Inside the soft, thumb-shaped head of a massage robot there has to be a stiff body that joins it to a metal plate. Taking the plate's 62 mm shoulder as datum, a spigot 43.7 mm in diameter rises 16 mm from it, with two opposite radial M4 threads 10 mm up, on a line 55° from the plane in which the thumb leans; the thumb's tip lies 144 mm from the shoulder, close to the plate's axis, and the thumb itself leans 33° from that axis. A silicone skin is moulded directly over the thumb, the tip takes up to 150 N of push with 75 N of drag, and 200 a year must do without a mould for this part.

A leaning, rounded, hollow body without a mould points to printing, so I sinter it in PA12. The neck starts round, to match the plate, and flows into an oval where the thumb begins. The bone inside the thumb is 156 mm long and ends about 6 mm short of the outer tip, which leaves room for the skin.

Neck and bone meet in a boss 38 mm thick with a 30 mm bore. Push and drag bend it by about 10 N m, which gives 3 MPa. The bore also links the hollow bone to the neck, so loose powder can be emptied through the socket.

The socket is 44 mm wide and 16.5 mm deep, so the shoulder seats before the spigot bottoms. Two counterbored holes sink the M4 heads.

The model, in build123d:

```python
"""Thumb core. The plate's shoulder lies at z = -198 on the z axis; neck and thumb point to -z, and the thumb leans in the plane y = 0.
The sizes of the robot's last joint serve only to place the plate."""

from functools import cache
from build123d import *

J6_SEAM = 96
HERE = Location()
FLIP = Rot(X=180)
TO_RIGHT = Rot(Y=90)
PITCH = {2: 0.4, 2.5: 0.45, 3: 0.5, 4: 0.7, 5: 0.8, 6: 1, 8: 1.25, 12: 1.75}
CLEAR = {2.5: 2.9, 3: 3.4, 4: 4.5, 5: 5.5, 6: 6.6, 8: 9}


class Cartridge:
    """Sizes of one joint size. z runs toward the output, from the face that seats in the cast housing."""

    collar, shield = 4, 2  # flanges of motor housing and bearing shield
    spigot, boss_pilot, pilot_high = 1.5, 2.5, 2  # of the output flange: in the bearing, in the flexspline and in the link
    ear, board_thick, post, dowel = 2, 1.6, 2.5, 3
    ring_thick, tube_lip, guide_high = 1.6, 1.5, 7  # output encoder ring, stop of the cable tube, posts of the wire guide
    tube_bearing_wide, tube_seal_wide, cord, gland = 4, 3, 1.5, 1.33  # the seam's O-ring is squeezed from its cord to the gland's height

    def __init__(self, **sizes):
        vars(self).update(sizes)
        self.spline_back = self.collar + self.shield
        self.spline_front = self.spline_back + self.spline
        self.ring_front = self.spline_back + self.cup_long
        self.out = self.ring_front + self.flange
        self.rim = self.out - self.bolt - 0.5  # the ring screws' heads lie below the output face
        self.seal_back = self.spline_back - 1 - self.seal_wide
        self.front_bearing = self.seal_back - 1 - self.bearing_wide
        self.rotor_seat = self.front_bearing - 1.5
        self.magnet_front = self.rotor_seat + self.overhang  # the magnets reach over the front bearing's hub
        self.magnet_back = self.magnet_front - self.magnet
        self.floor = self.magnet_back - self.end_turn - 1
        self.rear = self.floor - self.bearing_wide - 2.5
        self.brake_back = self.rear - self.brake_long
        self.board = self.rear - self.ear - self.standoff
        self.track = self.board + 2.4  # face of the motor's encoder disc and of the output's encoder ring, 1.5 from their heads
        self.hub_end = self.track + self.ring_thick + 0.6
        self.hub_back = self.brake_back - 0.4
        self.tail = self.hub_back + self.tube_bearing_wide + 0.6
        self.ring_back = self.hub_back - 0.4
        self.code_ring, self.code_disc, self.square = self.tube + 12, self.tube + 22, self.tube_bearing_d + 3
        self.skirt, self.groove = self.stack + 1, self.grip - 2.2
        self.tube_end = self.out + self.pilot_high - self.tube_lip
        self.ring_seat, self.guide_bore, self.ring_deep = self.tube - 0.6, self.tube - 3, self.bolt + 4
        self.race = self.shaft + 0.32 * (self.bearing_d - self.shaft)
        self.tie_bolt = min(self.bolt, 3)
        self.lead_radius, self.notch_end = self.stator / 2 - 2.5, self.floor + 3


SMALL = Cartridge(
    size=14, rated=9.4, peak=34, speed=200, watts=80, barrel=66, body=47, stack=59, grip=25.5, circle=53, bolt=2.5, bolts=6, bolt_long=30,
    cup=36, cup_long=23.5, spline=6, boss=23, boss_bore=12.5, boss_thick=4.5, boss_circle=17.5, boss_bolt=3, ring_bore=37.5, ring=47.5, ring_circle=42.5, ring_bolts=6,
    flange=6, pilot=24, link_circle=31, link_bolt=3, plate=5, stator=43, air_gap=28, magnet=10, overhang=0, end_turn=4.5, rotor_bore=19, shaft=15, shaft_bore=10.5,
    bearing="6802", bearing_d=24, bearing_wide=5, seal_d=21, seal_wide=3, hub=27.5, brake=32, brake_long=10, disc=2, brake_torque=0.25, tube=10,
    tube_bearing="6700", tube_bearing_d=15, tube_seal_d=17, roller_kn=(3, 4.3), lead_notch=(15, 15), post_circle=38.5, standoff=17, board_d=46, grams=(82, 18, 20, 135, 68, 20, 36))
SEAT = {"J1": 8, "J2": 7, "J3": 17, "J4": 8, "J5": 15, "J6": 9}  # depth of each cartridge's seat below the mouth
J6_AT = Pos(0, 0, SEAT["J6"] - J6_SEAM) * FLIP * Rot(Z=180)
J6_OUT = J6_AT * Pos(0, 0, SMALL.out)
TOOL_FLANGE = 12
SENSOR_THICK = 18
COUPLING_LONG = 26
TOOL_PLATE = 19.5
NECK_D = 44
NECK_DEEP = 16
LATCH_ANGLE = -45
NECK_ANGLE = 100
NECK_ROWS = [(-30.5, -198, 30.5, -198, 30.5), (-30, -208, 31, -222, 30.5), (-30, -218, 14, -240, 26), (-34, -228, 6, -262, 25)]
THUMB_AT = Pos(-41, 0, -272) * Rot(Y=147) * Rot(Z=180)
BONE_ROWS = [(-2, -78, 2, -78, 2), (-12, -77, 12, -77, 14), (-23, -50, 21, -50, 26), (-16, -5, 21, -5, 25), (-15, 30, 28, 30, 22), (-19, 58, 21, 58, 18), (-9, 77, 9, 77, 9), (-2, 78, 2, 78, 2)]
BONE_WALL = 3


def outline(points, radius=0):
    """A flat face through the corners (x, y) or (x, y, radius)."""
    with BuildSketch(mode=Mode.PRIVATE) as sketch:
        corners = [p[:2] for p in points]
        clockwise = sum(a[0] * b[1] - a[1] * b[0] for a, b in zip(corners, corners[1:] + corners[:1])) < 0
        Polygon(*(corners[::-1] if clockwise else corners), align=None)
        for p in points:
            if r := p[2] if len(p) > 2 else radius:
                fillet(sketch.vertices().sort_by_distance((*p[:2], 0))[0], r)
    return sketch.sketch.face()


def turn(profile, at=HERE, mode=Mode.ADD):
    """Revolves a profile of (diameter, z) or (diameter, z, radius) about z of the frame at."""
    face = outline([(p[0] / 2, *p[1:]) for p in profile])
    revolve(face.moved(at * Rot(X=90)), Axis(at.position, Plane(at).z_dir), mode=mode)


def rods(places, d, z0, z1, mode=Mode.ADD):
    with Locations(*[place * Pos(0, 0, (z0 + z1) / 2) for place in places]):
        Cylinder(d / 2, abs(z1 - z0), mode=mode)


def bores(places, d, z0, z1):
    rods(places, d, z0, z1, Mode.SUBTRACT)


def flow(rows, wall=0, full=1 / 3, parted=False):
    """A smooth solid that starts and ends on its end rows and rounds off the rows between; with a wall, the room inside it.
    full: 1/3 gives elliptic sections, 3 nearly square ones. parted: each section is widest at x = 0."""
    nets = []
    for k, row in enumerate(rows):
        ends = [Vector(row[i], 0, row[i + 1]) for i in (0, 2)]
        across = (ends[1] - ends[0]).normalized()
        for n, i in enumerate((0, 2)):
            near = [Vector(r[i], 0, r[i + 1]) - ends[n] for r in rows[max(k - 1, 0):k] + rows[k + 1:k + 2]]
            ends[n] += across * (1 - i) * wall / max(sum(v.normalized().cross(across).length for v in near) / len(near), 0.55)
        middle = ends[0] + (ends[1] - ends[0]) * (row[0] / (row[0] - row[2]) if parted else 0.5)
        side = Vector(0, row[4] - wall, 0)
        reach = [(end - middle) * (1 + 1 / (3 * full)) for end in ends]
        nets.append([[middle + side, middle + side + out, middle - side + out, middle - side] for out in reach])
    joints = [nets[0], *([[(p + q) / 2 for p, q in zip(*pair)] for pair in zip(a, b)] for a, b in zip(nets[1:-2], nets[2:-1])), nets[-1]]
    weights = [1, full, full, 1]
    faces = [Face.make_bezier_surface([a[h], b[h], c[h]], [weights] * 3) for a, b, c in zip(joints, nets[1:], joints[1:]) for h in (0, 1)]
    faces += [Face(Wire([Edge.make_bezier(*half, weights=weights) for half in net])) for net in (nets[0], nets[-1])]
    return Solid(Shell(faces)).fix()


def lift(z):
    return Pos(0, 0, z)


def circle_of(d, count, z=0, phase=0, at=HERE):
    """Places on a bolt circle; phase is in pitches."""
    return [at * Rot(Z=360 * (k + phase) / count) * Pos(d / 2, 0, z) for k in range(count)]


def sleeve(inside, outside, z0, z1):
    return [(inside, z0), (outside, z0), (outside, z1), (inside, z1)]


HOLES = []  # (kind, place, diameter, depth, blind) of every hole that drill() makes; only a list here, as this part's holes are sintered with it


def drill(places, d, depth, kind="drill", blind=False, tip=0.18):
    """Holes down from each place: "drill", "tap", "ream", "counterbore" or "countersink"."""
    core = d - PITCH[d] if kind == "tap" else d - 0.2 * (kind == "ream")
    full = depth + (2 * PITCH[d] if kind == "tap" else 0.6 * (kind == "ream"))
    if kind == "countersink":
        profile = [(0, 0), (d, 0), (0, -d / 2)]
    elif blind:
        profile = list(dict.fromkeys([(0, 0), (d, 0), (d, -depth), (core, -depth), (core, -full), (0, -full - tip * core)]))
    else:
        profile = sleeve(0, d, 0, -depth)
    with BuildPart(mode=Mode.PRIVATE) as tool:
        turn(profile)
    add([tool.part.moved(place) for place in places], mode=Mode.SUBTRACT)
    HOLES.extend((kind, place, d, depth, blind) for place in places)


def neck_screws(radius):
    return [place * TO_RIGHT for place in circle_of(2 * radius, 2, TOOL_PLATE + 10, 0, Rot(Z=NECK_ANGLE))]


SENSOR_AT = J6_OUT * lift(TOOL_FLANGE)
COUPLING_AT = SENSOR_AT * lift(SENSOR_THICK) * Rot(Z=LATCH_ANGLE)
PLATE_AT = COUPLING_AT * lift(COUPLING_LONG)


def neck_socket(at):
    """Where a head fits on its tool plate."""
    bores([at], NECK_D, TOOL_PLATE - 1, TOOL_PLATE + NECK_DEEP + 0.5)
    screws = [at * place for place in neck_screws(NECK_D / 2 + 4)]
    drill([place * lift(8) for place in screws], 8, 8, "counterbore")
    drill(screws, CLEAR[4], 6)


@cache
def thumb_bone():
    """The core inside the silicone"""
    with BuildPart() as bone:
        add(flow(BONE_ROWS).moved(THUMB_AT))
        turn([(0, -3), (38, -3), (38, 34), (0, 34)], neck_end())
    return bone.part


def neck_end():
    x0, z0, x1, z1, _ = NECK_ROWS[-1]
    return Location(Plane(((x0 + x1) / 2, 0, (z0 + z1) / 2), x_dir=(0, 1, 0), z_dir=(z1 - z0, 0, x0 - x1)))


with BuildPart() as core:
    add(flow(NECK_ROWS))
    add(thumb_bone())
    add(flow(BONE_ROWS[2:-2], BONE_WALL + 1).moved(THUMB_AT), mode=Mode.SUBTRACT)
    turn([(0, -24), (30, -24), (30, 36), (0, 36)], neck_end(), Mode.SUBTRACT)
    bores([PLATE_AT], 32, TOOL_PLATE, TOOL_PLATE + 32)
    neck_socket(PLATE_AT)

result = core.part
```
